Needed: the fixed half of a quick-release wrist for a prosthetic hand, 20 a year. Datum: wrist axis z toward the hand, 0 at the hand's mounting face; y toward the palm.

- It sits in a 41 mm ring bore on a shoulder at z = -20.5, open to 37.5 mm behind.
- It centres the hand's 19.96 mm plug, which reaches z = -30.5, under 7 Nm of bending.
- A contact pin with M8 x 1 thread stands on the axis, its flange at z = -34.5.
- A 3 mm lock slide, z = -11.45 to -8.45, runs on flanks 24.6 mm apart and takes 170 N sideways. It moves 3.9 mm toward -y; its ears (to x = ±17.6, y = 5 to 7.8) are to stop it both ways.
- Two 2.8 mm springs at x = ±5.9 push it from y = -17.4.
- Two sprung pins at x = ±15.8, head 3.1 and nose 1.6 mm, point toward +y.
- Four M2.5 screws at (±13, ±11.2) run from a cover at z = -8.3 to a plate at z = -22.5 with a 24.6 mm hole.

Plug and contact pin must share one axis, so I turn the body from 7075 and cut the 20 mm bore and the M8 thread in one chucking. The plug has 0.04 mm of play and stops 0.5 mm short of the floor. The bore and the slide's way are bare aluminium; their wear is to be tested.

A disc of 40.94 mm fills the ring. Behind it a 24 mm cup, with a 2 mm wall, passes through the clamping plate.

The slide's way is milled 3.25 mm deep with 0.02 mm of play on each flank, so sideways load goes straight into the body. Its ends at y = 7.8 and y = 1.1 catch the ears and set the 3.9 mm stroke. Beside it lie two pockets for the sprung pins, each closed by a 1.5 mm wall. A 1.7 mm slot lets the nose through and holds the head back, which keeps the spring preloaded. The screws pass through plain 2.9 mm holes.

The model, in CadQuery:

```python
"""Wrist body."""

import math
import cadquery as cq

LEAD_IN = 0.3

BODY_D = 41
BODY_Z = (-20.5, -8.3)
PLUG_D = 20
NOSE_TIP = -30.5
CUP_D, CUP_Z = 24, (NOSE_TIP - 4, NOSE_TIP - 0.5)
COAX_THREAD = 8
BODY_SECTION = [(COAX_THREAD, CUP_Z[0]), (CUP_D, CUP_Z[0]), (CUP_D, BODY_Z[0]), (BODY_D - 0.06, BODY_Z[0]), (BODY_D - 0.06, BODY_Z[1]), (PLUG_D, BODY_Z[1]), (PLUG_D, CUP_Z[1]), (COAX_THREAD, CUP_Z[1])]
BODY_SCREWS = [(x, y) for x in (-13, 13) for y in (-11.2, 11.2)]
BUTTON_TRAVEL = 3.9
SLIDE_PLAY = 0.02
SLIDE_WAY_Z = -11.55
SLIDE_HALF, TAIL_HALF, STEM_HALF, EAR_X, EAR_Y = 12.3, 3.6, 4, 17.6, (5, 7.8)
SLIDE_Y = (-15, -7.2, 16.3, 27.4)  # tail, spring seats, bow, end
SLIDE_SPRING_Y = -17.4
STEP_X, STEP_Y, STEP_HALF, STEP_NOSE = 15.8, (-7.6, -0.4, EAR_Y[0] - BUTTON_TRAVEL), 2.3, 1.6  # the pocket's two ends, and the far side of its wall
SLIDE_WAY = [(TAIL_HALF + 0.3, -19.1, 0.85), (TAIL_HALF + 0.3, SLIDE_SPRING_Y, 0.3), (8.2, SLIDE_SPRING_Y, 0.85), (8.2, -11.3, 0.3), (9.5, -11.3, 0.85), (SLIDE_HALF + SLIDE_PLAY, -8.4, 0.85),
             (SLIDE_HALF + SLIDE_PLAY, STEP_Y[2], 0.9), (EAR_X + 0.3, STEP_Y[2], 0.85), (EAR_X + 0.3, EAR_Y[1], 0.85), (SLIDE_HALF + 0.3, EAR_Y[1], 0.9), (9.2, 13.4, 8),
             (STEM_HALF + SLIDE_PLAY, SLIDE_Y[2] + 0.3, 0.9), (STEM_HALF + SLIDE_PLAY, BODY_D, 0)]


def rounded(plane, corners):
    """A polygon of (x, y, radius) corners, drawn on a workplane."""
    spots = [cq.Vector(x, y) for x, y, _ in corners]
    outline, last = plane, None
    for k, p in enumerate(spots):
        a, b, r = (spots[k - 1] - p).normalized(), (spots[(k + 1) % len(spots)] - p).normalized(), corners[k][2]
        half = a.getAngle(b) / 2
        start, end = p + a * (r / math.tan(half)), p + b * (r / math.tan(half))
        if last is None:
            outline = outline.moveTo(start.x, start.y)
        elif (start - last).Length > 1e-6:
            outline = outline.lineTo(start.x, start.y)
        if r:
            middle = p + (a + b).normalized() * (r / math.sin(half) - r)
            outline = outline.threePointArc((middle.x, middle.y), (end.x, end.y))
        last = end
    return outline.close()


def both_sides(half):
    return half + [(-x, y, r) for x, y, r in half[::-1]]


def broken(section):
    """A turned section as (radius, z), with its square outside corners chamfered."""
    spots, out = [cq.Vector(d / 2, z) for d, z in section], []
    for k, p in enumerate(spots):
        a, b = spots[k - 1] - p, spots[(k + 1) % len(spots)] - p
        square = p.x > 0 and abs(a.dot(b)) < 1e-9 and b.cross(a).z > 0 and min(a.Length, b.Length) > 2.2 * LEAD_IN
        out += [p + a.normalized() * LEAD_IN, p + b.normalized() * LEAD_IN] if square else [p]
    return [(p.x, p.y) for p in out]


floor = cq.Workplane("XY", origin=(0, 0, SLIDE_WAY_Z))
depth = BODY_Z[1] - SLIDE_WAY_Z

slide_way = rounded(floor, both_sides(SLIDE_WAY)).extrude(depth)
steps = (
    floor.pushPoints([(x, (STEP_Y[0] + STEP_Y[1]) / 2) for x in (-STEP_X, STEP_X)])
    .rect(2 * STEP_HALF, STEP_Y[1] - STEP_Y[0])
    .extrude(depth)
    .edges("|Z")
    .fillet(0.85)
)
noses = (
    floor.pushPoints([(x, (STEP_Y[1] + STEP_Y[2]) / 2) for x in (-STEP_X, STEP_X)])
    .rect(STEP_NOSE + 0.1, STEP_Y[2] - STEP_Y[1])
    .extrude(depth)
)

body = (
    cq.Workplane("XZ")
    .polyline(broken(BODY_SECTION))
    .close()
    .revolve(360, (0, 0, 0), (0, 1, 0))
    .cut(slide_way)
    .cut(steps)
    .cut(noses)
    .copyWorkplane(cq.Workplane("XY", origin=(0, 0, BODY_Z[1])))
    .pushPoints(BODY_SCREWS)
    .hole(2.9)
)

result = body
```
